Two suction pads of a sheet lifter hang from this bar and are moved along it by hand. The datum is the bar's centre, x along it, y level across it.

- Above: a sleeve 90 mm wide along x is welded to the top face at the middle.
- Pad sliders: square bore 52.2 mm, 50 mm long. Their centres run from x = 223.5 to 506.5 mm on each side, and the bar must provide for stops at both limits.
- Load: up to 1,180 N on each slider, acting 42 mm toward −y.
- A 10 mm hose runs under the bar along y = 0. Its tee or cross hangs from one M4 screw at x = 11, y = 11.
- Ends: shut by 3 mm caps; 1,150 mm over the caps at most.
- Painted, indoors, oily dust.
- 800 a year.

The worst section is at the sleeve's edge, about 460 mm from a pad at its outer limit. There 1,180 N makes 0.55 kN m. Square tube of 50 × 50 × 4 in S235 has 10 cm³, so the stress is 55 N/mm², and the tip bends by less than 1 mm. A closed section also takes the twist from the offset pads, and its flat sides keep the sliders from turning.

The tube is sawn to 1,094 mm, which makes 1,100 with the caps. Four M4 threads in the underside, at x = ±195 and ±535, take screws whose 7 mm heads meet the sliders' ends at the two limits. They sit at y = 13, clear of the hose. A fifth M4 thread holds the tee or cross.

The 4 mm wall gives an M4 screw more than five turns, so no nuts are needed. The hole for the tee or cross is drilled before the caps are welded on, because a shut tube would blow hot air through the last weld. The other four are drilled, and all five tapped, after welding, so heat cannot shift the stops.

The model, in CadQuery:

```python
"""Crossbar."""

import cadquery as cq

CAP_T = 3
BAR = 50
BAR_WALL = 4
BAR_R = 5
BAR_L = 1100
BAR_TUBE_L = BAR_L - 2 * CAP_T
BAR_STOPS = (195, 535)
BAR_STOP_Y = 13
BAR_STOP_M = 4
TEE_EAR = 11


def tube(length, width, height, wall, radius):
    outer = cq.Workplane("XY").box(length, width, height).edges("|X").fillet(radius)
    inner = (
        cq.Workplane("XY")
        .box(length, width - 2 * wall, height - 2 * wall)
        .edges("|X")
        .fillet(radius - wall)
    )
    return outer.cut(inner)


bar = tube(BAR_TUBE_L, BAR, BAR, BAR_WALL, BAR_R)

underside = cq.Workplane("XY", origin=(0, 0, -BAR / 2))
bar = bar.cut(
    underside.pushPoints([(side * x, BAR_STOP_Y) for x in BAR_STOPS for side in (-1, 1)])
    .circle(BAR_STOP_M / 2)
    .extrude(BAR_WALL)
)
bar = bar.cut(
    underside.center(TEE_EAR, TEE_EAR).circle(4 / 2).extrude(BAR_WALL)  # for the hose tee
)

result = bar
```
